Each front suspension arm of a 1/10 scale truck swings on one of these. All distances are along the pin from the middle of the bulkhead.

- Bulkhead ears: from 7.5 to 12 mm on both sides, with 3.15 mm holes.
- Arm lugs: from 12.2 to 18 mm on both sides, with 3.15 mm holes. The arm swings through 33 degrees.
- A steel plate that ties both pins together: from 18.2 to 19.7 mm, at the front end only, with a 3.15 mm hole.
- Load on a hard landing: 200 N across the pin at the front lug.
- The owner must be able to take it out with hand tools to change a broken arm.
- It runs in mud and is seldom cleaned.
- 100,000 a year.

The holes set the diameter at 3 mm. If the tie plate carried nothing, 200 N at the lug's middle would bend the pin over 5.35 mm to the ear's middle: 1070 N mm on a 3 mm round is about 400 MPa. Soft wire would stay bent, so I use 23MnB4, hardened to about 36 HRC, with zinc against the mud.

A pressed or riveted pin would be awkward to change. This one slides in, with a groove for a standard E-clip near each end, 2.3 mm across at the bottom and 0.7 mm wide. The front groove begins right outside the tie plate and the rear one 0.3 mm outside the lug. Both lie beyond the loaded length, so the notches don't weaken it.

About 1.5 mm of pin remains outside each groove to back the clip, which makes 42.5 mm in all. The ends are chamfered by 0.3 mm to find the holes. It is cut from wire and grooved on a lathe.

The model, in CadQuery:

```python
"""Hinge pin."""

import cadquery as cq

F_LUG = 18

HINGE_GROOVES = (-F_LUG - 2.4, F_LUG + 0.3)
GROOVE_D = 2.3
GROOVE_W = 0.7
HINGE_ENDS = HINGE_GROOVES[0] - 1.6, HINGE_GROOVES[1] + 2.2
PIN_D = 3


def clip_groove(z):
    return (
        cq.Workplane("XY", origin=(0, 0, z))
        .circle(2)
        .circle(GROOVE_D / 2)
        .extrude(GROOVE_W)
    )


a, b = HINGE_ENDS
pin = (
    cq.Workplane("XY", origin=(0, 0, a))
    .circle(PIN_D / 2)
    .extrude(b - a)
    .faces("<Z or >Z")
    .chamfer(0.3)
)
for z in HINGE_GROOVES:
    pin = pin.cut(clip_groove(z))

result = pin
```
